- A camera gimbal's roll bearing sits at the foot of a hanging post. The post has two thin side plates, 20.5 mm apart, with blocks between them. This part closes its front and keeps it from racking sideways.
- Datum: the roll axis; heights up the post.
- Blocks: pairs of M3 threads, 10 mm apart across the post, at heights −20, 15.15 and 79 mm.
- The roll shaft passes through on the axis with a 10.5 mm collar. Its 24 mm flange turns 3 mm in front of the post's face.
- Roll drive torque: up to 2.2 N m, in the plane of the post's front.
- Used outdoors, 200 a year.

Racking loads this part in its own plane, so a flat strip is enough. I laser-cut it from 2 mm aluminium, then tumble and anodise it. Two millimetres leaves 1 mm between the strip and the turning flange.

The strip is 20 mm wide and 114 mm long, from 29 mm below the axis to 85 mm above. That reaches all three pairs of screws and ties the bearing block to the blocks above and below it.

The shaft hole is 13.5 mm, which clears the collar by 1.5 mm all round. It is also the weakest section, with a modulus of 92 mm³. The full 2.2 N m there would give 24 MPa, far below what 6061-T6 takes. The screw holes are 3.3 mm, and the corners are rounded to 2 mm.

The part in FreeCAD (millimetres):

```python
"""Post strip. y runs up the post; the roll axis is at y = 81."""

import FreeCAD as App
import Part
from FreeCAD import Vector

M3_CLEAR = 3.3
SERVO_L = 40.4
SERVO_AXIS = 10.1
EAR_PITCH = 49.5
EAR_ACROSS = 10
SERVO_MID = SERVO_AXIS - SERVO_L / 2
ROLL_Z = 81
HANGER_FOOT = 52
ROLL_SERVO_UP = 50  # its output above the roll axis
BLOCK_BORE = 13.5
BLOCK_TAP_Z = ROLL_SERVO_UP + SERVO_MID - EAR_PITCH / 2
STRIP_W, STRIP_T, STRIP_TOP = 20, 2, 166
STRIP_SCREW_Z = (61, ROLL_Z + BLOCK_TAP_Z, 160)

strip = Part.makeBox(STRIP_W, STRIP_TOP - HANGER_FOOT, STRIP_T, Vector(-STRIP_W / 2, HANGER_FOOT, 0))
strip = strip.makeFillet(2, [e for e in strip.Edges if e.BoundBox.ZLength > STRIP_T / 2])

holes = [Part.makeCylinder(BLOCK_BORE / 2, STRIP_T + 2, Vector(0, ROLL_Z, -1))]
for side in (-1, 1):
    for z in STRIP_SCREW_Z:
        holes.append(Part.makeCylinder(M3_CLEAR / 2, STRIP_T + 2, Vector(side * EAR_ACROSS / 2, z, -1)))

result = strip.cut(holes)
Part.show(result)
```
